A delivery robot's tower has two upright side walls and an open front, so it would sway sideways when someone leans on it. Two of these parts tie the walls together at the back.

Requirements, from the part's centre, x across, y along the tower's height, mm:
- The walls' rear flanges lie in one plane and end at x ±178.5. Each has three M3 nuts at x ±174, y -70, 0 and 70.
- A 100 N push at the tower's top puts up to 17 N m, in the flanges' plane, on each end of the part.
- A pillar with an M4 stud backs the rear cover. It stands at (0, 70) on one part and at (0, -70) on the other.
- The middle must stay open for access to what lies inside.
- 8,000 a year, indoors, hidden.

Sway shows up as a moment in the plane of the flanges, so a flat plate lying in that plane is the right shape, and no bend is needed. I laser cut it from 2 mm galvanised steel, 357 x 170.

The height comes from the screws. Three at each end, with the outer two 140 apart, take 17 N m with about 120 N each.

A 250 x 100 window keeps the inside within reach and leaves strips 35 mm wide above and below. The brace carries 2 x 17 / 0.348 = 98 N of shear, half in each strip. At the window's corner that gives 49 N x 125 mm / 408 mm³ = 15 MPa, which is little for steel.

Holes for an M4 clinch nut stand at both y 70 and y -70. Either position of the pillar is then covered by one piece.

CAD program (build123d, mm):

```python
"""Back brace. Ties the side frames' rear flanges together, so that the tower can't sway sideways."""

from build123d import *

LINER_FLANGE_X = 178.5
THIN = 2
CLEAR = {3: 3.4, 4: 4.5, 5: 5.5, 6: 6.6}  # ISO 273 medium
CLINCH_HOLE = {3: 4.2, 4: 5.4, 5: 6.4}
FLANGE_SCREW_X = 174
BRACE_H = 170
BRACE_WINDOW = (250, 100, 15)
BRACE_PITCH = 70

with BuildPart() as brace:
    with BuildSketch():
        RectangleRounded(2 * LINER_FLANGE_X, BRACE_H, 4)
        RectangleRounded(*BRACE_WINDOW, mode=Mode.SUBTRACT)
        with GridLocations(2 * FLANGE_SCREW_X, BRACE_PITCH, 2, 3):
            Circle(CLEAR[3] / 2, mode=Mode.SUBTRACT)
        with GridLocations(0, 2 * BRACE_PITCH, 1, 2):
            Circle(CLINCH_HOLE[4] / 2, mode=Mode.SUBTRACT)
    extrude(amount=THIN)

result = brace.part
```
